Latches the right end of a floor robot's slide-in water tank, and frees it at a finger's push.
- Datum: the tank's front face and right side face; heights from the floor.
- Button centre: 15.5 mm behind the front face, 10.6 mm high, in an opening about 22.5 by 12.5 mm in a 2 mm side wall.
- Dry room behind that wall: from 2 to 28.1 mm behind the front face, to 29 mm inward of the side face, 4.2 to 17 mm high. Its upper front edge has a 5 mm round.
- The tank's front wall, 2 mm thick, has an opening for the latch: 20.8 to 27.1 mm inward, 4.2 to 15.9 mm high.
- The robot's wall stands 1.5 to 3.9 mm ahead of the front face. Its slot lies 21.1 to 27.4 mm inward, 12.5 to 16 mm high.
- Pressed in by 3 mm, it frees the tank. Pushing the tank in must latch it unaided.
- A spring, 5 mm outside and 4 mm inside, stands on a seat 17.5 mm inward. It gives 3.2 N at 16.7 mm length.
- A pull of 10 N on the latch; splashes.
- 100,000 a year.

One piece does everything: the finger's push moves the latch directly. Acetal slides without grease, ignores water and is stiff enough for a thin hook.

The face is 22 by 12 mm and stands 1 mm proud. Behind the tank's wall a flange, 25.4 mm long, keeps it from falling out. From there a leg runs inward to the latch, which passes through the slot and hooks behind the robot's wall with 1.8 mm of overlap. The 3 mm stroke clears that by 1.2 mm. A sloping nose pushes the latch aside as the tank slides home.

A pull of 10 N bends the leg over 16 mm. At its root, 12 × 2.4 mm, that is 160 / 11.5 = 14 MPa.

A 3.8 mm spigot, 8 mm long, centres the spring.

It is injection moulded along its travel, so face, flange, leg and spigot all pull straight. A tapered blade of the mould reaches down to form the latch, which saves a slide. Where the blade touches the leg, the leg's front leans forward by 0.5°, which brings it 0.15 mm forward at the latch. With the draft of the rest it would lean back by 0.55° over the 17.3 mm from flange to latch, and an undercut of 0.17 mm would catch the blade.

CAD program (FreeCAD, mm):

```python
"""Right tank button. x runs forward, y to the left, z up from the floor; the tank's front face is x = -48, its right side face y = -146.
The left button is drawn first, at positive y, and mirrored at the end."""

import math
import FreeCAD as App
import Part
from FreeCAD import Vector

WALL = 2.4
THIN = 2.0
DRAFT = 0.55
SHUT_OFF = 3  # the lean of edges along which a mould's halves shut on each other
STEP_X = -46.5
TANK_X = -48
TANK_Y = 146
BUTTON_X = -63.5
BUTTON_Z = 10.6
BUTTON_L = 22
BUTTON_H = 12
LATCH_Y, LATCH_Z, LATCH_BARB, BUTTON_SEAT, BUTTON_ROOM = (122.2, 124.7), (12.9, 15.6), 2, 128.5, (-76.1, 117)


def tan(angle):
    return math.tan(math.radians(angle))


def out(x, y, z):
    """A point seen from the tank's side: x to the rear and y up from the button's centre, z outward."""
    return Vector(BUTTON_X - x, z, BUTTON_Z + y)


def outline(points):
    """A closed wire through the corners."""
    return Part.makePolygon(points + points[:1])


def inset(points, d):
    """The corners (x, y), given anticlockwise, with every side moved in by d."""
    moved = []
    for k, (x, y) in enumerate(points):
        a, b = points[k - 1], points[(k + 1) % len(points)]
        n1 = Vector(a[1] - y, x - a[0], 0).normalize()
        n2 = Vector(y - b[1], b[0] - x, 0).normalize()
        shift = (n1 + n2) * (d / (1 + n1.dot(n2)))
        moved.append((x + shift.x, y + shift.y))
    return moved


def prism(points, z0, z1, draft=DRAFT):
    """The corners at z0, drawn outward or inward to z1, the sides leaning in by the draft."""
    far = inset(points, abs(z1 - z0) * tan(draft))
    return Part.makeLoft([outline([out(x, y, z0) for x, y in points]), outline([out(x, y, z1) for x, y in far])], True, True)


def stadium(length, width, z):
    r = width / 2
    c = length / 2 - r
    return Part.Wire([
        Part.Arc(out(c, -r, z), out(c + r, 0, z), out(c, r, z)).toShape(),
        Part.LineSegment(out(c, r, z), out(-c, r, z)).toShape(),
        Part.Arc(out(-c, r, z), out(-c - r, 0, z), out(-c, -r, z)).toShape(),
        Part.LineSegment(out(-c, -r, z), out(c, -r, z)).toShape(),
    ])


def stadium_prism(length, width, z0, z1, draft):
    d = 2 * abs(z1 - z0) * tan(draft)
    return Part.makeLoft([stadium(length, width, z0), stadium(length - d, width - d, z1)], True, True)


def round_prism(d, z0, z1, draft=DRAFT):
    height = abs(z1 - z0)
    return Part.makeCone(d / 2, d / 2 - height * tan(draft), height, out(0, 0, z0), Vector(0, z1 - z0, 0))


BUTTON_BACK = TANK_Y - THIN - 0.15 - 1.8
BUTTON_FLOOR = TANK_Y - 0.8

front, rear, h = BUTTON_X - TANK_X + THIN + 0.35, BUTTON_X - BUTTON_ROOM[0] - 0.35, BUTTON_H / 2 + 0.1
(y0, y1), catch, leg = LATCH_Y, STEP_X + WALL + 0.3, front + 2.3

p = stadium_prism(BUTTON_L, BUTTON_H, BUTTON_BACK + 1, TANK_Y + 1, 1)
p = p.makeChamfer(0.5, [e for e in p.Edges if e.CenterOfMass.y > TANK_Y + 0.99])

# behind the face
low, high = LATCH_Z[0] - BUTTON_Z - 0.3 - (BUTTON_BACK - y0) * tan(SHUT_OFF), LATCH_Z[1] - BUTTON_Z + 0.45
flange = [(front, -h), (rear, -h), (rear, h), (leg + 1.5, h), (leg, high), (leg, low), (front, low)]
flange = Part.Face(outline([out(x, y, BUTTON_BACK) for x, y in flange])).extrude(Vector(0, 1.8, 0))
p = p.fuse(flange).removeSplitter()
p = p.cut(stadium_prism(BUTTON_L - 5.4, BUTTON_H - 3.6, BUTTON_BACK, BUTTON_FLOOR, 1))
plan = [(leg, -h), (leg + 2.4, -h), (leg + 2.4, h), (leg + 1.5, h), (leg, high)]
p = p.fuse(prism(plan, BUTTON_BACK, y0)).removeSplitter()

# the mould's blade comes from the face's side down to the latch; where it touches the leg, the leg leans forward by 0.5 degrees to let it go
bottom, top, taper = BUTTON_Z + low, LATCH_Z[1] + 0.1, (BUTTON_BACK - y1) * tan(SHUT_OFF)
blade = [(BUTTON_BACK, bottom), (y1, bottom + taper), (y1, top), (BUTTON_BACK, top + taper)]
blade = Part.Face(outline([Vector(BUTTON_X - leg - 1.5, y, z) for y, z in blade])).extrude(Vector(2.5, 0, 0))
p = p.fuse(prism(plan, BUTTON_BACK, y1, -0.5).common(blade)).removeSplitter()

p = p.fuse(prism([(rear - 1.8, -h), (rear, -h), (rear, h), (rear - 1.8, h)], BUTTON_BACK, BUTTON_SEAT + 4)).removeSplitter()
p = p.fuse(round_prism(3.8, BUTTON_FLOOR, BUTTON_FLOOR - 8, 1)).removeSplitter()
p = p.cut(round_prism(1.7, BUTTON_FLOOR - 8, BUTTON_FLOOR))

latch = [(BUTTON_X - leg - 1, y0), (catch + 6, y0), (catch + 6, y0 + 1), (catch + 0.6, y1 + LATCH_BARB), (catch, y1 + LATCH_BARB), (catch, y1), (BUTTON_X - leg - 1, y1)]
latch = Part.Face(outline([Vector(x, y, LATCH_Z[0]) for x, y in latch])).extrude(Vector(0, 0, LATCH_Z[1] - LATCH_Z[0]))
p = p.fuse(latch).removeSplitter()

result = p.mirror(Vector(0, 0, 0), Vector(0, 1, 0))
Part.show(result)
```
